The rear end of a soft-ice freezer stands on this part.

Datum: z up from the deck, x from the middle, y back from the part's front face.

- It holds the barrel's round rear end, 80 mm across, with its axis at z 350.5.
- Four M8 bolts for the beater's gear motor pass at ±52 mm from that axis, both ways.
- The insulated casing's floor rests above, at z 423.5.
- At x ±130, y 25, 4.2 mm tapping screws go down through the deck into the frame's rail under it. They are reached from behind.
- Load: about 300 N of weight, and 80 N m of peak motor torque about the barrel's axis.
- The motor's cable passes 180 mm from the middle on one side, and a drain hose 201 mm on the other; stay within 360 mm of width.
- Wet, salty cleaning water and spilt mix. It will be welded to stainless neighbours.
- 200 a year.

Its neighbours are stainless and it is welded to them among spills, so it is 304 as well. One laser-cut sheet with a single fold gives both wall and foot.

The wall is 350 mm wide, 3 thick and reaches straight up to the casing's floor at 423.5. Weight alone hardly troubles it: even with a free top, it would buckle only at about π² × 193,000 × 788 / (4 × 350²) = 3 kN, ten times the load.

The motor's torque hardly reaches the feet. The beater turns the barrel as hard as the motor's case pushes back, and both are fixed to this wall, so the 80 N m runs between the four bolts and the weld round the barrel. The bolts lie 73.5 mm from the axis and carry 80 / (4 × 0.0735) = 270 N each. The screws, 260 mm apart, keep the freezer from rocking.

The foot runs 42 mm to the rear, where a screwdriver can reach it. The barrel's hole is 80.3 mm, close enough to weld round, and the four bolt holes are 9 mm.

The model, in OpenSCAD:

```openscad
// Freezer stand.
//
// It is drawn where it stands in the kiosk: the deck's top lies at z 749.5, and the wall's front face at y 933.

$fn = 96;
eps = 0.01;

SIDES = [1, -1];
TUBE = 40;
LEVELS = [108, 728, 1798];  // middles of the cabinet frame's bottom, waist and top rails; the deck lies on the waist rails
FREEZER_RAILS_Y = [695, 958];
INNER_SCREW_X = 130;
DECK_T = 1.5;
DECK = LEVELS[1] + TUBE / 2 + DECK_T;
BARREL_Z = 1100;
LANTERN_D = 80;
PLATE_T = 3;
STAND_W = 350;
STAND_Y = 933;
FREEZER_TOP = 1345;
DOOR_BOLTS = 52;
HOPPER = [325, 265, 150];
FOAM_T = 25;
CASING_T = 1;

CLEAR_8 = 9;
TAPPING_CLEAR = 4.8;

STAND_FEET = [for (side = SIDES) [side * INNER_SCREW_X, FREEZER_RAILS_Y[1]]];
BOLT_SPOTS = [for (a = SIDES, b = SIDES) [a * DOOR_BOLTS, BARREL_Z + b * DOOR_BOLTS]];
HOPPER_RIM = FREEZER_TOP + PLATE_T;
HOPPER_FLOOR = HOPPER_RIM + 1 - HOPPER[2];
FOAM_Z = HOPPER_FLOOR - FOAM_T;
CASING_Z = FOAM_Z - CASING_T;

function arc(r, at, from, to, n = 24) =
    [for (k = [0 : n]) let (a = from + (to - from) * k / n) at + r * [cos(a), sin(a)]];

// L-shaped sheet of thickness t in (y, z), bent to the inner radius t
module fold(front, top, foot, t) {
    bend = [front + 2 * t, DECK + 2 * t];
    polygon(concat(
        [[front, top]],
        arc(2 * t, bend, 180, 270),
        [[front + foot, DECK], [front + foot, DECK + t]],
        arc(t, bend, 270, 180),
        [[front + t, top]]
    ));
}

// A hole through the wall, at (x, z)
module wall_hole(d, front, at) {
    translate([at[0], front - eps, at[1]])
        rotate([-90, 0, 0])
            cylinder(d = d, h = PLATE_T + 2 * eps);
}

// A wall with a foot toward the rear, and the barrel's hole.
module freezer_wall(width, front, top, bore) {
    difference() {
        rotate([90, 0, 90])
            linear_extrude(width, center = true)
                fold(front, top, 42, PLATE_T);
        wall_hole(bore + 0.3, front, [0, BARREL_Z]);
        for (at = BOLT_SPOTS)
            wall_hole(CLEAR_8, front, at);
    }
}

module freezer_stand() {
    difference() {
        freezer_wall(STAND_W, STAND_Y, CASING_Z, LANTERN_D);
        for (at = STAND_FEET)
            translate([at[0], at[1], DECK - eps])
                cylinder(d = TAPPING_CLEAR, h = PLATE_T + 2 * eps);
    }
}

freezer_stand();
```
